A furnace operator stands behind a heat shield of 1.5 mm sheet, whose upper edges would flutter and buckle without help. This part stiffens one upright edge, or one of the two upright folds, from behind. The sheet has five holes for 4 mm rivets in a line 12 mm from the edge or fold, at 0, 116, 256, 396 and 567 mm from the lowest. A window frame ends 16 mm below the lowest rivet, and the shield's top is 14 mm above the highest. Each shield needs four, so 100 a year.

The sheet is weak because it is thin, so the cure is thickness along the edge. Sheet and strip together are 4 mm; if the rivets hold them without slip, that edge is (4 / 1.5)³ = 19 times as stiff as the bare sheet.

The strip is 2.5 mm DC01, laser-cut. It is the same steel as the shield, so both expand alike in the heat and take the same paint.

It is 18 mm wide, which leaves 3 mm to the sheet's edge or fold. It runs 12 mm past the end rivets, 591 mm in all, and so clears the window frame by 4 mm and the shield's top by 2 mm. Five 4.2 mm holes match the sheet. The ends have 2 mm corners, and the cut edges are brushed to 0.3 mm, which helps paint to hold and spares hands.

CAD program (CadQuery, mm):

```python
"""Upper strip. Y runs up the strip, from an origin 412 below the lowest rivet."""

import cadquery as cq

BRUSHED_EDGE = 0.3
STRIP_W, STRIP_T, RIVET_D, RIVET_EDGE = 18, 2.5, 4, 12
UPPER_RIVETS = (412, 528, 668, 808, 979)

rivets = UPPER_RIVETS

result = (
    cq.Workplane("XY")
    .center(0, (rivets[0] + rivets[-1]) / 2)
    .rect(STRIP_W, rivets[-1] - rivets[0] + 2 * RIVET_EDGE)
    .extrude(STRIP_T)
    .edges("|Z")
    .fillet(2)
    .faces("<Z or >Z")
    .edges()
    .chamfer(BRUSHED_EDGE)
    .faces(">Z")
    .workplane(origin=(0, 0, 0))
    .pushPoints([(0, z) for z in rivets])
    .hole(RIVET_D + 0.2)
)
```
